The loading ramp of a motorcycle carrier is stored lying across a 50 mm square tube with 6 mm corners, and a pair of upright stops on the tube's top, 37 mm apart inside, keeps it there. The ramp's middle rung runs along the tube between the pair: it is 35.4 mm wide at its base, and its ridge is 30 mm above the tube. A 6 mm lock pin has to cross just over that ridge, through both stops. The ramp's two rails, 133 mm apart inside, pass in front of and behind the pair; the rear one is 25 mm wide and must be trapped against a plate at the tube's end, 29 mm behind the stops. Each stop should take a 400 N sideways knock at its top. We need 8,000 a year, for outdoor use.

A plain plate on edge is enough: 5 mm S235, 50 mm long along the tube and 60 mm high, laser cut, welded on and powder coated. A 400 N knock at the top gives 24 N m at the foot, on 50 x 5² / 6 = 208 mm³, or 115 MPa. The rung's width puts the ear's outer side over the tube's rounded corner, so the weld has to fill a gap of up to 2 mm there.

The hole's height is what matters. Its centre is 34 mm above the tube, so the underside of a centred 6 mm pin is 1 mm above the ridge and the ramp cannot jump. The hole is 7 mm, so the pin still slides by hand after coating.

The 50 mm length fits easily between the ramp's rails, and the rear edge serves as the forward stop for the rear rail. The top corners have a 6 mm radius, since hands and the ramp's rungs come down past them.

The model, in CadQuery:

```python
"""Ramp ear, drawn lying flat: X runs along the tube, Y is the height above the tube's top."""

import cadquery as cq

PLATE = 5
RUNG_RIDGE = 30
EAR_W = 50
EAR_H = 60
EAR_CORNER = 6
EAR_HOLE, EAR_HOLE_UP = 7, RUNG_RIDGE + 4  # the lock pin lies 1 above the ridge of the middle rung, so the ramp can't jump

ear = (
    cq.Workplane("XY")
    .box(EAR_W, EAR_H, PLATE, centered=(True, False, False))
    .edges("|Z and >Y")
    .fillet(EAR_CORNER)
    .cut(cq.Workplane("XY").center(0, EAR_HOLE_UP).circle(EAR_HOLE / 2).extrude(PLATE))
)

result = ear
```
